Two of these run across the underside of a battery box and carry a payload plate. The datum is the middle of the box's width.
- The box's side walls are 192 mm apart inside. An M4 × 10 screw comes through each wall, 1 mm thick, into the part's end, 4 mm below the floor.
- The floor lies on top of the part and can be bonded to it. It carries four battery packs of 2.7 kg, which in a hard landing press on each bar with up to 159 N, spread over its length.
- The payload plate, 3 mm thick, hangs below on M4 × 10 screws at 60 mm to each side of the middle.
- A hard landing pulls down with 74 N at each of these screws.
- Rain and road dirt.
- The order is for 240 a year.

End screws 4 mm below the floor suggest an 8 mm square bar, with the thread in the middle of its end. Stock of that section only needs sawing to 192 mm, drilling and tapping.

Each end is drilled 13 mm deep and tapped M4 for 10 mm; the screw reaches 9 mm in. A hole only 10 mm deep would leave 1 mm beyond the screw. That is too short for the lead of a tap, which takes up to 2 mm, so the screw could jam before it clamps the wall. The two payload threads go right through, which makes them easy to drill and tap.

The weakest place is at a payload hole, where 4 mm of width is left. The payload's bending moment there is 74 × 36 = 2,660 N mm, and the packs add 79.5 × 36 − 159/192 × 36²/2 = 2,330 N mm. The section modulus is 4 × 8²/6 = 43 mm³, which gives 117 MPa. That is under half the yield strength of 6061-T6, 240 MPa, even without help from the bonded floor. A folded sheet channel would be lighter, but it would need nuts at all four screws. The bar is anodised black against the wet.

The model, in build123d:

```python
"""Cross bar."""

from build123d import *

BOX_HALF = 97
SIDE_T = 1
BOX_INNER = BOX_HALF - SIDE_T
BAR = (8, 8)
PAYLOAD_SQUARE = 120


def bore(point, way, d, depth):
    """A cylinder from point along way, to cut with."""
    return Solid.make_cylinder(d / 2, depth, Plane(point, z_dir=way))


BAR_TAP = 10
BAR_DRILL = (3.3, 13)  # runs on past the thread, for the tap's lead

with BuildPart() as bar:
    Box(2 * BOX_INNER, *BAR)
    for s in (1, -1):
        add(bore((s * BOX_INNER, 0, 0), (-s, 0, 0), 4, BAR_TAP), mode=Mode.SUBTRACT)
        add(bore((s * BOX_INNER, 0, 0), (-s, 0, 0), *BAR_DRILL), mode=Mode.SUBTRACT)
        add(bore((s * PAYLOAD_SQUARE / 2, 0, -BAR[1]), (0, 0, 1), 4, 2 * BAR[1]), mode=Mode.SUBTRACT)

result = bar.part
```
